This is the top half of the push post on a pool cleaner's caddy, ending in the hand grip. It continues a lower post of 28 mm outside diameter that leans back 18° from upright, and is joined to it by an inner sleeve of 25 mm. Measure from the joint. One 3.5 mm screw enters the sleeve from the front at 14 mm. A cable hook sits on the front, on two bolts whose 8 mm spacers pass right through at 176 and 196 mm; the coil on it weighs 25 N. A rubber cap is pressed into the open end at the grip.

The grip should rise about 20° from level and give a hand at least 140 mm of straight. Nothing may reach more than 250 mm behind the joint or 550 mm above it. Tipping the loaded caddy takes 30 N at the grip's end. It lives outdoors by a chlorinated pool; 10,000 a year.

The post has to reach a comfortable grip without running far back. A tube that kept its 18° lean to grip height and then bent once would end about 300 mm behind the joint. So it cranks forward by 51.5° and then back by 103.5°, and ends 213 mm behind and 484 mm above.

It is 28 × 1.2 mm tube in 6063-T6, bent soft, then aged and anodised against the pool air. Both bends share a 65 mm radius, so one bending tool does them. They leave 155 mm of straight for the hand, and the hook's holes lie on the first straight.

Those holes are 8.2 mm through both walls, so each bolt clamps its spacer and can't crush the tube. They make the weakest section: 30 N × 354 mm / 397 mm³ = 27 MPa, far below yield. The 4 mm screw hole near the joint goes through the front wall only.

The model, in build123d:

```python
"""Upper post, drawn where it stands on the caddy: x runs back from the cleaner's middle and z up from the floor.

The joint lies at x 326, z 382. HOOK_BOLTS count up the post from the lower post's bend, 218 below the joint.
"""

import math
from itertools import accumulate
from build123d import *

DRAFT = 0.6  # degrees; only peg's default: the holes here are straight
CLEAR = 4
POST_D, POST_WALL, POST_R = 28, 1.2, 65
SOCKET_X = 259
POST_KINK_Z, POST_LEAN = 175, 18
POST_JOINT, POST_NECK, POST_RETURN, POST_GRIP = 218, 490, 172, 238  # from the lower post's bend to the joint, and to the first corner; then from corner to corner, and to the end
POST_TURNS = (51.5, 103.5)
SLEEVE_SCREW = 14
CRUSH_HOLE = 8.2
HOOK_BOLTS = (394, 414)
CUT = Mode.SUBTRACT


def tan(degrees):
    return math.tan(math.radians(degrees))


def peg(at, way, d, length, draft=DRAFT):
    """A round boss or hole of diameter d at its start, which narrows along way by the draft."""
    plane = Plane(origin=at, z_dir=way)
    return Solid.make_cone(d / 2, d / 2 - length * tan(draft), length, plane) if draft else Solid.make_cylinder(d / 2, length, plane)


def post_way(turn=0):
    """A direction in the post's plane, so many degrees forward of its lean."""
    return Vector(math.sin(math.radians(POST_LEAN - turn)), 0, math.cos(math.radians(POST_LEAN - turn)))


POST_KINK = Vector(SOCKET_X, 0, POST_KINK_Z)
POST_FRONT = post_way(90)
UPPER_POST = list(accumulate([POST_KINK + post_way() * POST_JOINT, post_way() * (POST_NECK - POST_JOINT), post_way(POST_TURNS[0]) * POST_RETURN,
                              post_way(POST_TURNS[0] - POST_TURNS[1]) * POST_GRIP]))


def on_post(up, forward=0):
    return POST_KINK + post_way() * up + POST_FRONT * forward


corners = UPPER_POST
holes = [peg(on_post(POST_JOINT + SLEEVE_SCREW), POST_FRONT, CLEAR, 20, 0),
                      *(peg(on_post(up, -20), POST_FRONT, CRUSH_HOLE, 40, 0) for up in HOOK_BOLTS)]

with BuildPart() as tube:
    with BuildLine():
        FilletPolyline(*corners, radius=POST_R)
    with BuildSketch(Plane(origin=corners[0], z_dir=corners[1] - corners[0])):
        Circle(POST_D / 2)
        Circle(POST_D / 2 - POST_WALL, mode=CUT)
    sweep()
    add(holes, mode=CUT)

result = tube.part
```
